Each of the two wheels on a refrigerant cart turns on a sleeve that sits over an M12 axle bolt, so 4,000 sleeves are used a year. The wheel's polypropylene hub is 48 mm long with a 16.1 mm bore and must turn freely when the nut is tight, under up to 441 N at walking pace on oily floors. The sleeve stands between two washers, 24 mm outside, 13 mm bore and 2.5 mm thick; from its inner end the bolt reaches 64.2 mm, into a cap nut with a thread 14.4 mm deep that bears on the outer washer.

The nut has to be tight while the wheel stays free, so the sleeve takes the clamping force in place of the hub. At 49 mm it is 1 mm longer than the hub, which keeps that much end play between the washers. The bolt then enters the cap nut by 64.2 - 49 - 2.5 = 12.7 mm, 1.7 mm short of its bottom, so the nut clamps the washers before the bolt touches.

Drawn S235 tube, 15.875 mm outside with a 1.8 mm wall, needs only sawing to length. It runs in the hub with 0.23 mm of clearance, and its 12.3 mm bore slides over the bolt.

The washers bear on the sleeve only outside their 13 mm bore, on π/4 × (15.875² - 13²) = 65 mm². S235 yields at 235 MPa, so the sleeve stands 65 × 235 = 15.3 kN. The 80 N m usual for an M12 bolt of class 8.8 would pull about 80 / (0.2 × 0.012) = 33 kN and crush it, and the hub would lose its end play. The cap nut must therefore be tightened to only 25 N m, which pulls about 10.4 kN and presses the sleeve's ends with 160 MPa.

The wheel load spreads to 441 N / (15.9 × 48 mm) = 0.58 MPa on the plastic. Zinc plating keeps rust off the running surface.

CAD program (FreeCAD, mm):

```python
"""Axle sleeve."""

import FreeCAD as App
import Part
from FreeCAD import Vector

SLEEVE_D = 15.875
SLEEVE_WALL = 1.8
SLEEVE_L = 49

bore = SLEEVE_D - 2 * SLEEVE_WALL

ring = Part.makeCylinder(SLEEVE_D / 2, SLEEVE_L)
ring = ring.cut(Part.makeCylinder(bore / 2, SLEEVE_L))

result = ring
Part.show(result)
```
